- Holds two batteries down in a field rover, on rough ground or if it rolls over.
- Datum: top of the batteries, at the middle of the pair.
- Batteries: flat, level tops from x = -172 to 172 mm. Their valve caps begin at y = ±30 mm and must stay free.
- Rods: two upright M8 rods at x = ±187.5 mm, y = 0, reaching 18.5 mm above the battery tops. Each takes a self-locking nut.
- Above: a deck beam crosses at 28 mm over the battery tops.
- Load: 1,200 N upward, spread over both batteries.
- Environment: damp air with traces of battery gas.
- It comes off whenever the batteries are changed.
- One is needed each year.

The clamp is a beam on two rods, 375 mm apart, in a space only 28 mm high. A flat strip would bend, so it is a folded U, 40 mm wide and 20 mm deep, in 2 mm S235. The web lies on the batteries and the flanges stand up. That gives the cases a flat, wide seat with no edges, and 8 mm remains under the deck beam.

With 600 N at each rod, the bending at mid-span is 600 × (187.5 − 86) = 61 N m. The section's modulus is about 404 mm³, so the stress is 151 MPa against a yield of 235.

At 40 mm wide it stays 10 mm from the valve caps. The 410 mm length leaves 13 mm beyond each 9 mm rod hole. It is laser cut and folded, then zinc plated, because it is handled and would lose paint under the nuts.

The model, in CadQuery:

```python
"""Battery clamp, drawn upside down: the face that lies on the batteries is z = 0, and the flanges run down from it. Turn it over about x to fit it."""

import cadquery as cq

TUBE = 25
SKIN, BEND_R = 2, 2
M8_HOLE = 9
TRAY_W = 350
BEARER_X = (TRAY_W + TUBE) / 2
CLAMP_W, CLAMP_H, CLAMP_L = 40, 20, 410


def channel(width, depth, t, r, length):
    """A folded U along x: its web's outer face lies on z = 0, its flanges hang down."""
    inside = (
        cq.Workplane("XY", origin=(0, 0, -depth))
        .box(length, width - 2 * t, depth - t, centered=(True, True, False))
        .edges("|X and >Z")
        .fillet(r)
    )
    return (
        cq.Workplane("XY", origin=(0, 0, -depth))
        .box(length, width, depth, centered=(True, True, False))
        .edges("|X and >Z")
        .fillet(r + t)
        .cut(inside)
    )


clamp = (
    channel(CLAMP_W, CLAMP_H, SKIN, BEND_R, CLAMP_L)
    .faces(">Z")
    .workplane(origin=(0, 0, 0))
    .pushPoints([(s * BEARER_X, 0) for s in (-1, 1)])
    .hole(M8_HOLE)
)

result = clamp
```
